We need a support that holds a bundle of cables at a fixed distance from the machine's steelwork. Nine go into each palletizer, 540 a year.

- The bundle is about 40 mm across and runs parallel to the steel face, with its centre 31 mm from it.
- An open rubber grommet protects the cables. It fits a 50 mm hole in a 6 mm wall, and its rims are 56 mm across.
- The same support goes on a post, on a beam and under a sheet tray. The narrowest of these is the post, whose face has 64 mm of flat between its rounded corners.
- The load is only the cables' weight and an occasional pull by hand. The hall is dusty.

The grommet settles most of this part. It wants a 50 mm hole in a 6 mm wall, so I cut the eye from 6 mm S235 plate.

The ring round the hole has a 30 mm outer radius. That leaves 5 mm of steel and covers the grommet's 28 mm rim radius. From the hole's centre the plate runs straight on for 31 mm to the steel face, 60 mm wide. That edge fits on the post's 64 mm flat, clear of the rounded corners, and is welded there. Between hole and steel face 6 mm remain, and the grommet's rim takes 3 of them. A fillet along the whole edge, with a leg of 4 mm on the post and 6 mm on the beam, would run under the rim. So only the outer 15 mm at each end of the edge are welded, on both faces of the plate; there the rim is at least 7 mm from the steel face. The middle 30 mm stay free of weld. The grommet goes in after welding and painting.

A laser cuts the outline and the hole in one pass. There is no bend and no thread, and one shape serves all nine places.

The part in build123d (millimetres):

```python
"""Cable eye. The origin is the hole's centre; the steel face lies at x = 31."""

from build123d import *

CUT = Mode.SUBTRACT
POST = (80, 140, 4)
SIDE_BEAM = (80, 140, 6)
POST_X = 1025
CABLE_HOLE = 50
CABLE_HOLE_X = -1126
CABLE_EYE_REACH = -CABLE_HOLE_X - POST_X - POST[1] / 2


def shaped_plate(outline, thickness, eyes=(), holes=()):
    """An anticlockwise outline, with round eyes (radius, point) added and holes (diameter, points) cut."""
    with BuildPart() as part:
        with BuildSketch():
            Polygon(*outline, align=None)
            for r, point in eyes:
                with Locations(point):
                    Circle(r)
            for d, points in holes:
                with Locations(*points):
                    Circle(d / 2, mode=CUT)
        extrude(amount=thickness)
    return part.part


reach, r = CABLE_EYE_REACH, CABLE_HOLE / 2 + 5

result = shaped_plate([(0, -r), (reach, -r), (reach, r), (0, r)], SIDE_BEAM[2], [(r, (0, 0))], [(CABLE_HOLE, [(0, 0)])])
```
